This part bolts a 60 mm servo motor to its machine and carries the front bearing and shaft seal; 50,000 are needed a year, for IP65 and about 100 °C. Measured from the mounting face, rearwards positive, with x across and y up, it mates with a 60 mm square machine face (pilot 50 h7 x 3, four M5 on a 70 mm circle at 45 degrees), a 25 x 5 mm shaft seal from -0.3, a 35 x 11 mm bearing from 6 to 17 whose inner ring is 21.4 across, and a plate behind that bearing held by two M2.5 screws at radius 20.7, at 45 and 225 degrees. The body tube, 53 mm in bore and sealed by a 50 x 1.5 O-ring, butts at 7, with a 3 mm dowel at (26, 17.2) and four M3 screws at (26, -17.2) and quarter turns that enter up to 4.6 mm; the bearing brings 360 N radially and up to 115 N axially, preload included.

At 50,000 a year a die pays, and A380 aluminium also leads heat to the machine. The casting is turned from both sides, because pilot, seal bore, bearing seat and rear spigot must share one axis.

The seat is 34.99 mm for a 35 mm ring. At 100 °C it opens about 35 x 10e-6 x 80 = 0.03 mm more than the steel, so the press fit alone can't hold the bearing. The seat therefore ends at 16.85, which leaves the ring 0.15 proud for the plate to clamp. The shoulder is relieved inside 30 mm, so it touches only the outer ring.

The spigot is 52.97 mm, with a 50.7 mm groove that leaves the 1.5 mm cord 1.15 mm. The M3 holes are drilled 6.2 mm deep with flat bottoms, which keeps 0.8 mm of the mounting face closed. Pockets cored from the front and a ring-shaped room from the rear leave a 3 mm web where they overlap, in place of a thick lump.

The model, in build123d:

```python
"""Front flange."""

import math
from build123d import *

FRAME = 60
FLANGE_T = 7
FLANGE_CORNER = 4
PILOT_D, PILOT_H = 50, 3  # 60 mm servo interface: pilot 50 h7 x 3
BOLT_CIRCLE, BOLT_HOLE = 70, 5.5  # 60 mm servo interface: four M5 on PCD 70
RECESS_D, RECESS_FLOOR = 43, -2.4
POCKET_IN, POCKET_OUT, POCKET_RIB, POCKET_FLOOR = 18.3, 22.5, 7, 1.5
BODY_SCREW_AT = (26, -17.2)  # one in each side, a quarter turn apart
DOWEL_D = 3
DOWEL_DEPTH = 4.5
DOWEL_GRIP = 0.02
DOWEL_AT = (26, 17.2)
SPIGOT_L, SPIGOT_PLAY = 4, 0.03
FRONT_BORE = 53
GROOVE_W = 2
GROOVE_FROM = 0.9
SMALL_GROOVE_D = 50.7
LEAD_IN = 0.5
EDGE = 0.3
STOCK = 0.3  # on machined faces of the castings
DRAFT, CORE_DRAFT, CAST_RADIUS = 1.5, 3, 0.6
BODY_THREAD = (3, 0.5, 5.45, 6.2)  # diameter, pitch, tapped depth, drilled depth
SMALL_THREAD = (2.5, 0.45, 5.5, 7)
FRONT_BEARING = (15, 35, 11, 21.4)  # 6202: bore, outside, width, inner ring
FRONT_BEARING_AT = 6
SEAT_GRIP = 0.01  # M6 in the flange; when the seat is warm, the retainer's clamp and retaining compound hold the ring
RING_PROUD = 0.15  # the outer ring (width 0 to -0.12) stands out of its seat, so the retainer's screws clamp it with 1200 N
RETAINER_AT = FRONT_BEARING_AT + FRONT_BEARING[2]
BOSS_AT = RETAINER_AT - RING_PROUD
RETAINER_ID = 30
RETAINER_SCREW_R = 20.7
RETAINER_TURN = 45
SEAL_OD, SEAL_W, SEAL_AT = 25, 5, -0.3
SEAL_LIP_D, SHOULDER_RELIEF = 22.6, 0.3


def polar(r, angle):
    return r * math.cos(math.radians(angle)), r * math.sin(math.radians(angle))


def turned(point, angle):
    """A point turned about the origin."""
    c, s = polar(1, angle)
    return point[0] * c - point[1] * s, point[0] * s + point[1] * c


def lean(depth, angle):
    return depth * math.tan(math.radians(angle))


def outline(corners, plane=Plane.XY):
    """A face through corners (x, y), or (x, y, radius) where the corner is rounded."""
    area = sum(a[0] * b[1] - b[0] * a[1] for a, b in zip(corners, corners[1:] + corners[:1]))
    with BuildSketch(plane) as face:
        Polygon(*[c[:2] for c in (corners if area > 0 else corners[::-1])], align=None)
        for x, y, radius in (c for c in corners if len(c) == 3):
            fillet(face.vertices().sort_by_distance((x, y, 0))[0], radius)
    return face.sketch


def section(corners):
    """Half the section of a round piece: corners are (radius, z)."""
    return outline(corners, Plane.XZ)


def slab(size, radius, z=0, at=(0, 0)):
    """A rounded rectangle at height z."""
    with BuildSketch(Plane.XY.offset(z)) as face:
        with Locations(at):
            RectangleRounded(size[0], size[1], radius)
    return face.sketch


def discs(places, d, z=0):
    with BuildSketch(Plane.XY.offset(z)) as face:
        with Locations(*places):
            Circle(d / 2)
    return face.sketch


def drafted(sketch, height, angle):
    """A sketch drawn out along z, its walls leaning in by the draft angle."""
    with BuildPart() as prisms:
        for face in sketch.faces():
            way = Vector(0, 0, math.copysign(1, height))
            prism = Solid.extrude(face, way * abs(height))
            walls = [f for f in prism.faces() if abs(f.normal_at().Z) < 0.5]
            add(prism.draft(walls, Plane(origin=face.center(), z_dir=way), angle))
    return prisms.part


def cored(sketch, depth, angle):
    """What a die's core takes away, from a sketch down: drafted walls and a rounded floor."""
    with BuildPart() as core:
        add(drafted(sketch, -depth, angle))
        fillet(core.edges().group_by(Axis.Z)[0 if depth > 0 else -1], CAST_RADIUS)
    return core.part


def tapped_hole(thread, flat=False):
    """What a blind tapped hole takes away, from z = 0 down."""
    d, pitch, tapped, drilled = thread
    core = (d - pitch) / 2
    point = 0 if flat else lean(core, 31)
    with BuildPart() as hole:
        revolve(section([(0, 0), (d / 2, 0), (d / 2, -tapped), (core, -tapped), (core, -drilled), (0, -drilled - point)]), Axis.Z)
    return hole.part


def spigot(d, groove_d, length, z, way):
    """Corners of a spigot with its O-ring groove and lead-in, from its shoulder at z to its end."""
    r, root = d / 2, groove_d / 2
    steps = [(r, 0), (r, GROOVE_FROM), (root, GROOVE_FROM), (root, GROOVE_FROM + GROOVE_W), (r, GROOVE_FROM + GROOVE_W),
             (r, length - LEAD_IN), (r - EDGE, length)]
    return [(radius, z + way * along) for radius, along in steps]


BODY_SCREWS = [turned(BODY_SCREW_AT, 90 * k) for k in range(4)]
RETAINER_SCREWS = [polar(RETAINER_SCREW_R, RETAINER_TURN + 180 * k) for k in range(2)]
BOLTS = [polar(BOLT_CIRCLE / 2, 45 + 90 * k) for k in range(4)]


def flange_casting():
    """The die casting, with stock on what is turned. It parts at the plate's rear face."""
    back, nose, seat_end = FLANGE_T + STOCK, -PILOT_H - STOCK, BOSS_AT + STOCK
    spigot_end, floor, recess = FLANGE_T + SPIGOT_L, 4.5, RECESS_D / 2
    with BuildPart() as casting:
        add(drafted(slab((FRAME, FRAME), FLANGE_CORNER, back), -back - STOCK, DRAFT))
        revolve(section([(0, nose), (25.35, nose), (25.5, -STOCK, 0.6), (27, -STOCK), (28, back), (27, back, 0.6), (26.85, spigot_end), (0, spigot_end)]), Axis.Z)
        # bearing boss with two ears for the retainer's screws, and the cored room round it
        with BuildSketch(Plane.XY.offset(spigot_end), mode=Mode.PRIVATE) as boss:
            Circle(20.1)
            SlotCenterToCenter(2 * RETAINER_SCREW_R, 6.8, rotation=RETAINER_TURN)
            fillet([v for v in boss.vertices() if abs(math.hypot(v.X, v.Y) - 20.1) < 0.01], 1)
        add(drafted(boss.sketch, seat_end - spigot_end, DRAFT))
        with BuildSketch(Plane.XY.offset(spigot_end), mode=Mode.PRIVATE) as room:
            Circle(23.5)
            Circle(20.1, mode=Mode.SUBTRACT)
            Rectangle(FRAME, 7.4, rotation=RETAINER_TURN, mode=Mode.SUBTRACT)
            fillet([v for v in room.vertices() if abs(v.Y) > 0.01], 1.2)
        add(cored(room.sketch, spigot_end - floor, DRAFT), mode=Mode.SUBTRACT)
        # recess in the pilot, and the cored bore for seal and bearing
        revolve(section([(0, nose), (recess + 0.1, nose), (recess, RECESS_FLOOR), (12.1, RECESS_FLOOR), (11.7, 4.2, 0.8), (10.8, 4.2), (10.7, 5.3),
                         (10.8, 6.4), (16.6, 6.4, 0.8), (17.1, seat_end), (0, seat_end)]), Axis.Z, mode=Mode.SUBTRACT)
        # four arc pockets between ribs
        with BuildSketch(Plane.XY.offset(nose), mode=Mode.PRIVATE) as pockets:
            Circle(POCKET_OUT)
            Circle(POCKET_IN, mode=Mode.SUBTRACT)
            with PolarLocations(POCKET_IN, 4, 45):
                Rectangle(POCKET_IN, POCKET_RIB, mode=Mode.SUBTRACT)
            fillet(pockets.vertices(), 1.2)
        add(cored(pockets.sketch, nose - POCKET_FLOOR, CORE_DRAFT + 1), mode=Mode.SUBTRACT)
        # cored leads for the mounting holes
        add(drafted(discs(BOLTS, 4.9, -STOCK), back + STOCK, CORE_DRAFT), mode=Mode.SUBTRACT)
    return casting.part


FLANGE_FRONT = [(PILOT_D / 2 - EDGE, -PILOT_H), (PILOT_D / 2, -PILOT_H + EDGE), (PILOT_D / 2, 0)]
SEAL_BORE = [(SEAL_OD / 2 + EDGE, RECESS_FLOOR), (SEAL_OD / 2, RECESS_FLOOR + LEAD_IN), (SEAL_OD / 2, SEAL_AT + SEAL_W), (SEAL_LIP_D / 2, SEAL_AT + SEAL_W)]
FRONT_SEAT_R = (FRONT_BEARING[1] - SEAT_GRIP) / 2
FRONT_SEAT = [(FRONT_SEAT_R + LEAD_IN, BOSS_AT), (FRONT_SEAT_R, BOSS_AT - LEAD_IN), (FRONT_SEAT_R, FRONT_BEARING_AT),
              (RETAINER_ID / 2, FRONT_BEARING_AT), (RETAINER_ID / 2, FRONT_BEARING_AT - SHOULDER_RELIEF), (SEAL_LIP_D / 2, FRONT_BEARING_AT - SHOULDER_RELIEF)]
FLANGE_SPIGOT = spigot(FRONT_BORE - SPIGOT_PLAY, SMALL_GROOVE_D, SPIGOT_L, FLANGE_T, 1)

with BuildPart() as flange:
    add(flange_casting())
    # mounting face and pilot
    revolve(section([(15, -5), (15, -PILOT_H), *FLANGE_FRONT, (45, 0), (45, -5)]), Axis.Z, mode=Mode.SUBTRACT)
    # seal bore and bearing seat
    revolve(section([(0, -5), (SEAL_BORE[0][0], -5), *SEAL_BORE, *FRONT_SEAT[::-1], (26, BOSS_AT), (26, 20), (0, 20)]), Axis.Z, mode=Mode.SUBTRACT)
    # rear face and spigot
    revolve(section([(45, FLANGE_T), *FLANGE_SPIGOT, (FLANGE_SPIGOT[-1][0], 20), (45, 20)]), Axis.Z, mode=Mode.SUBTRACT)
    with Locations(*BOLTS):
        Cylinder(BOLT_HOLE / 2, 20, mode=Mode.SUBTRACT)
    with Locations(*[(*p, FLANGE_T) for p in BODY_SCREWS]):
        add(tapped_hole(BODY_THREAD, flat=True), mode=Mode.SUBTRACT)
    with Locations(*[(*p, BOSS_AT) for p in RETAINER_SCREWS]):
        add(tapped_hole(SMALL_THREAD), mode=Mode.SUBTRACT)
    extrude(discs([DOWEL_AT], DOWEL_D - DOWEL_GRIP, FLANGE_T), amount=-DOWEL_DEPTH, mode=Mode.SUBTRACT)

result = flange.part
```
